Behind a window in a breaker's front cover, a pivoted indicator must show whether the closing springs are charged, and change only at the end of charging. Taking its 5 mm pivot shaft as datum, a 10 mm guide rod stands upright 13 mm in front; its top is 52 mm below the pivot at rest, 22 mm below at the top of its stroke and 22.6 mm below when latched, charged. A fixed 5 mm shaft, 22 mm in front and 22 mm below, serves as rest stop; a 0.9 mm spring wire presses down 16 mm in front of the pivot, about 2 mm above its axis; the window, 26 mm wide and centred 13 mm right of the rod, reaches from 4 mm below the pivot to 10 mm above, in a cover whose inside is 46 mm in front; clips on the shaft leave 11.4 mm for the hub, from 1.7 mm left of the rod's axis. 2,000 a year.

Forces are slight and the shape is a curved screen with a lever, so it is one moulding in flame-retardant, PTFE-filled polycarbonate.

A 3 mm web in the rod's plane joins everything. Its toe hangs 26.6 mm below the pivot, so the rising rod meets it only in the last 4 to 5 mm. That short lift turns the flag about 22°, and 25° for a moment at the top of the stroke. The heel rests on the fixed shaft, and the web's top edge takes the spring.

A plain toe with 1.5 mm corners, reaching only 1 mm over the rod's rear edge, jams: the rod, chamfered 0.3 mm, meets it within its corner radius and pushes it 26° backwards of upright, while the pivot lies at 17°. That presses the heel onto its shaft; the toe bends or breaks, and charged springs can still read as discharged. So the toe has a sole of 18 mm radius, lowest 9 mm in front of the pivot, where the rod's flat top pushes it straight up, and curving back to below the pivot. Its front edge stands 10 mm in front, with a 0.9 mm corner, and so passes the fixed shaft almost 0.5 mm clear. That arm bears a friction of 9 / 26.6 = 0.34 at most, and dry polycarbonate on steel has 0.3 to 0.4, so the grade is a PTFE-filled one, which has about 0.2.

The screen has a 40 mm radius, 6 mm inside the cover. The turn moves it 15 mm there, more than the window's 14 mm, so one field replaces the other completely. It spans 44°, or 31 mm of arc, which fills the window at rest and all but about 0.6 mm at its lower edge when charged. It is 32 mm wide, a few millimetres more than the window on each side.

The hub is 11 mm long between the clips, with a bore of about 5.3 mm that turns freely. Screen and hub are drafted so that the mould opens along the shaft.

The model, in FreeCAD:

```python
"""Spring flag. The guide rod lifts its toe at the end of the charge; its heel rests on the fixed shaft, here BUTTON_SHAFT.

Points are (y, z), with y to the rear and z up; x runs to the right. The origin is not the pivot: that lies along x at (8, 280),
and the rod's axis stands at x = 22.5, y = -5.
"""

import math
import FreeCAD as App
import Part
from FreeCAD import Vector


def polar(centre, radius, angle):
    return (centre[0] + radius * math.cos(math.radians(angle)), centre[1] + radius * math.sin(math.radians(angle)))


def heading(start, end):
    return math.degrees(math.atan2(end[1] - start[1], end[0] - start[0]))


RIGHT = Vector(1, 0, 0)
DRAFT = 1
SMC_DRAFT = 0.6
DRIVE_PIVOT = (52, 76)
DRIVE_SWING = 30
CAP_ROLLER, CAP_ROLLER_D = polar(DRIVE_PIVOT, 58, 180 + DRIVE_SWING / 2), 24
CAP_Z = CAP_ROLLER[1] + CAP_ROLLER_D / 2
CAP_TRAVEL = 2 * (DRIVE_PIVOT[1] - CAP_ROLLER[1])
GUIDE_ROD = 155
BUTTON_SHAFT = (-14, 258)
FLAG_SHAFT, FLAG_R = (8, 280), 40
SPRING_FLAG_HUB = (21, 32)


def outline(x, *corners, r=0):
    """A polygon with its corners rounded by r; a corner (u, v, radius) has a radius of its own."""
    turns = []
    for before, corner, after in zip(corners[-1:] + corners[:-1], corners, corners[1:] + corners[:1]):
        radius = corner[2] if len(corner) > 2 else r
        arrive, leave = heading(before, corner), heading(corner, after)
        half = ((leave - arrive + 180) % 360 - 180) / 2
        back = radius * abs(math.tan(math.radians(half)))
        crown = polar(corner, radius / math.cos(math.radians(half)) - radius, arrive + half + math.copysign(90, half))
        turn = [polar(corner, -back, arrive), crown, polar(corner, back, leave)] if back > 0.05 else [corner[:2]]
        turns.append([Vector(x, *point) for point in turn])
    edges = []
    for first, second in zip(turns, turns[1:] + turns[:1]):
        if len(first) == 3:
            edges.append(Part.Arc(*first).toShape())
        edges.append(Part.LineSegment(first[-1], second[0]).toShape())
    return Part.Face(Part.Wire(edges))


def arc_band(x, centre, inner, outer, start, end, inset=0):
    """The outline of a band, with all its sides moved inwards by inset."""
    inner, outer = inner + inset, outer - inset

    def point(radius, angle):
        return Vector(x, *polar(centre, radius, angle))

    trim_inner = math.degrees(math.asin(inset / inner))
    trim_outer = math.degrees(math.asin(inset / outer))
    middle = (start + end) / 2
    a, b = point(outer, start + trim_outer), point(outer, end - trim_outer)
    c, d = point(inner, end - trim_inner), point(inner, start + trim_inner)
    return Part.Wire([
        Part.Arc(a, point(outer, middle), b).toShape(),
        Part.LineSegment(b, c).toShape(),
        Part.Arc(c, point(inner, middle), d).toShape(),
        Part.LineSegment(d, a).toShape(),
    ])


def drafted_pin(span, d, centre, draft):
    """A round pin along x that narrows from one end of the span to the other."""
    length = span[1] - span[0]
    return Part.makeCone(d / 2, d / 2 - length * math.tan(math.radians(draft)), length, Vector(span[0], *centre), RIGHT)


def cored(span, d, centre):
    """Moulded holes: tapered, with their size half way down."""
    return drafted_pin(span, d + 0.01 * abs(span[1] - span[0]), centre, SMC_DRAFT)


def flag(web, parting, wide, angles, hub):
    """The curved face of an indicator and its hub, drafted both ways from the web."""
    solids = []
    for edge in wide:
        inset = abs(edge - parting) * math.tan(math.radians(SMC_DRAFT))
        solids.append(Part.makeLoft([arc_band(parting, FLAG_SHAFT, FLAG_R - 2.2, FLAG_R, *angles),
                                     arc_band(edge, FLAG_SHAFT, FLAG_R - 2.2, FLAG_R, *angles, inset=inset)], True, True))
    solids.append(drafted_pin(hub, 10, FLAG_SHAFT, DRAFT))
    return web.multiFuse(solids).removeSplitter().cut(cored(hub, 5.3, FLAG_SHAFT))


parting = SPRING_FLAG_HUB[0]
toe = CAP_Z + GUIDE_ROD + CAP_TRAVEL - 4.6
sole = (3.8, toe)  # the corner that its curve rounds; lowest 9 in front of the pivot, so that the rod pushes it up and not back
heel = BUTTON_SHAFT[1] + 2.5
web = outline(parting, (*polar(FLAG_SHAFT, FLAG_R - 1, 178), 0), (*polar(FLAG_SHAFT, FLAG_R - 1, 198), 0), (-17, heel), (-11, heel),
              (-2, 264), (-2, toe, 0.9), (*sole, 18), polar(sole, 6.5, 30), (11, 282), r=1.5).extrude(RIGHT * 3)

result = flag(web, parting, (19, 51), (163, 207), SPRING_FLAG_HUB)
Part.show(result)
```
